- Blows cooling air over a compressor's crank and into its motor.
- Datum: z 0 at the crank's outer face, where the hub rests; z points outward, away from the motor.
- Shaft: 11.97 mm diameter with a flat 5 mm from its axis, ending at z 24.9. An E-clip sits in its groove from z 21.4.
- Turns anticlockwise at 1,400 rpm, seen from outside. Torque pulses up to 4 N m in the shaft make it jerk, and it must not work loose.
- Surrounding barrel: 57 mm radius.
- Guard: ribs at z 26.
- Air up to 40 °C at the inlet; the shaft runs warmer.
- Quantity: 20,000 a year.

Blades and hub in one piece call for injection moulding. I use PA6-GF30, which is stiff and stands a warm shaft.

Seven cambered blades reach 54 mm radius, 3 mm clear of the barrel. Their outer edges lead when the fan turns anticlockwise, so they push air toward the motor. Seen along the axis they don't overlap, and the tool opens straight without slides.

Nylon creeps, so a plain press fit would slacken under the pulses. The inner boss is slit into four jaws, one of them on the shaft's flat. Their 8 mm seat is 0.05 mm tight all round. A bought steel spring ring, 15 mm inside when free, goes on their 16 mm outside and keeps squeezing as the nylon gives. A small shoulder stops the ring.

Beyond the seat the bore is drafted and clears the shaft. The hub is 21 mm long, 0.4 mm short of the clip.

CAD program (CadQuery, mm):

```python
"""Rear fan."""

from math import asin, atan2, cos, radians, sin, sqrt, tan
import cadquery as cq

CRANK_BORE = 12
FAN_R, FAN_HUB_R, FAN_HUB_L, FAN_L, FAN_WALL, BLADES, BLADE_DEPTH, FRONT_HAND = 54, 22, 18, 21, 2, 7, 15, -1
FAN_SEAT_L, FAN_GRIP, FAN_PLAY, JAW_L, JAW_SLIT = 8, 0.05, 0.1, 14, 2  # the hub's four jaws are 0.05 tight on the shaft
FAN_RING_D = 16
FAN_RING_W = 8
FAN_RING_LEAD = 1
SHAFT_D = 19.5
SHAFT_END_D = CRANK_BORE - 0.03
FLAT = 5


def slope(length, angle):
    return length * tan(radians(angle))


def cone(bottom_r, top_r, length, z=0):
    """A cone that stands on height z."""
    return cq.Workplane(obj=cq.Solid.makeCone(bottom_r, top_r, length, cq.Vector(0, 0, z)))


def fan_blade(hand, shadow=False):
    """One cambered blade along +x, or with shadow all that lies behind its middle."""
    y = hand * 20
    start, middle, end = FAN_L - 1.5, FAN_L - 6.5, FAN_L - 1.5 - BLADE_DEPTH
    half = FAN_WALL / 2
    section = cq.Workplane("YZ")
    if shadow:
        section = (
            section.moveTo(y, start)
            .threePointArc((0, middle), (-y, end))
            .lineTo(-y, 0)
            .lineTo(y, 0)
            .close()
        )
    else:
        section = (
            section.moveTo(y, start + half)
            .threePointArc((0, middle + half), (-y, end + half))
            .lineTo(-y, end - half)
            .threePointArc((0, middle - half), (y, start - half))
            .close()
        )
    # the sides run from (FAN_HUB_R - 2, 7) towards (FAN_R, 21) and end on the tip circle
    root = FAN_HUB_R - 2
    side = atan2(21 - 7, FAN_R - root)
    tip = side - asin((root * sin(side) - 7 * cos(side)) / FAN_R)
    tip_x, tip_y = FAN_R * cos(tip), FAN_R * sin(tip)
    plan = (
        cq.Workplane("XY")
        .moveTo(root, -7)
        .lineTo(tip_x, -tip_y)
        .threePointArc((FAN_R, 0), (tip_x, tip_y))
        .lineTo(root, 7)
        .close()
        .extrude(FAN_L)
        .edges("|Z")
        .edges(">X")
        .fillet(4)
    )
    return section.extrude(FAN_R).intersect(plan)


def all_round(blade):
    """The blade repeated about the z axis."""
    blades = blade
    for i in range(1, BLADES):
        blades = blades.union(blade.rotate((0, 0, 0), (0, 0, 1), i * 360 / BLADES))
    return blades


def fan_bore(play):
    """The section of the shaft's end with its flat, and that much play all round."""
    r, flat = SHAFT_END_D / 2 + play, FLAT + play
    x = sqrt(r**2 - flat**2)
    return cq.Workplane("XY").moveTo(x, -flat).threePointArc((0, r), (-x, -flat)).close()


def fan_pin():
    """The drafted bore beyond the jaws' seat, which leads the shaft out to the clip."""
    length = FAN_L - FAN_SEAT_L
    inner, outer = FAN_PLAY, FAN_PLAY + slope(length, 0.6)
    r = SHAFT_END_D / 2
    pin = (
        cq.Workplane("YZ")
        .polyline([(0, FAN_SEAT_L), (-r - inner, FAN_SEAT_L), (-r - outer, FAN_L), (0, FAN_L)])
        .close()
        .revolve(360, (0, 0, 0), (0, 1, 0))
    )
    flat = (
        cq.Workplane("YZ", origin=(-SHAFT_D / 2, 0, 0))
        .polyline([
            (-FLAT - inner, FAN_SEAT_L),
            (-FLAT - outer, FAN_L),
            (-SHAFT_D / 2, FAN_L),
            (-SHAFT_D / 2, FAN_SEAT_L),
        ])
        .close()
        .extrude(SHAFT_D)
    )
    return pin.cut(flat)


hand = -FRONT_HAND

fan = cone(FAN_HUB_R + 0.2, FAN_HUB_R, FAN_HUB_L, FAN_L - FAN_HUB_L)
fan = fan.union(all_round(fan_blade(hand)))
# behind the blades the hub is drafted the other way
behind = all_round(fan_blade(hand, shadow=True)).intersect(
    cone(FAN_HUB_R + 0.3, FAN_HUB_R + 0.5, FAN_HUB_L, FAN_L - FAN_HUB_L)
)
fan = fan.union(behind)
r, floor = FAN_HUB_R - FAN_WALL, FAN_L - FAN_WALL
fan = fan.cut(cone(r + 0.3, r, floor))

# the boss is slit into four jaws, one of them on the flat, and has a seat for their ring
r, shoulder = FAN_RING_D / 2, FAN_RING_LEAD + FAN_RING_W
boss = (
    cq.Workplane("XZ")
    .polyline([
        (0, 0),
        (r - 0.6, 0),
        (r, FAN_RING_LEAD),
        (r, shoulder),
        (r + 0.4, shoulder),
        (r + 0.6, FAN_L),
        (0, FAN_L),
    ])
    .close()
    .revolve(360, (0, 0, 0), (0, 1, 0))
)
fan = fan.union(boss).cut(fan_bore(-FAN_GRIP).extrude(FAN_L))
fan = fan.newObject(fan.faces("<Z").val().innerWires()[0].Edges()).chamfer(0.4)
fan = fan.cut(fan_pin())

top = JAW_SLIT / 2 - slope(JAW_L, 1)
slit = (
    cq.Workplane("XZ", origin=(0, r + 1, 0))
    .polyline([(-JAW_SLIT / 2, 0), (JAW_SLIT / 2, 0), (top, JAW_L), (-top, JAW_L)])
    .close()
    .extrude(2 * (r + 1))
    .edges("|Y")
    .edges(">Z")
    .fillet(0.5)
)
for angle in (45, -45):
    fan = fan.cut(slit.rotate((0, 0, 0), (0, 0, 1), angle))

result = fan
```
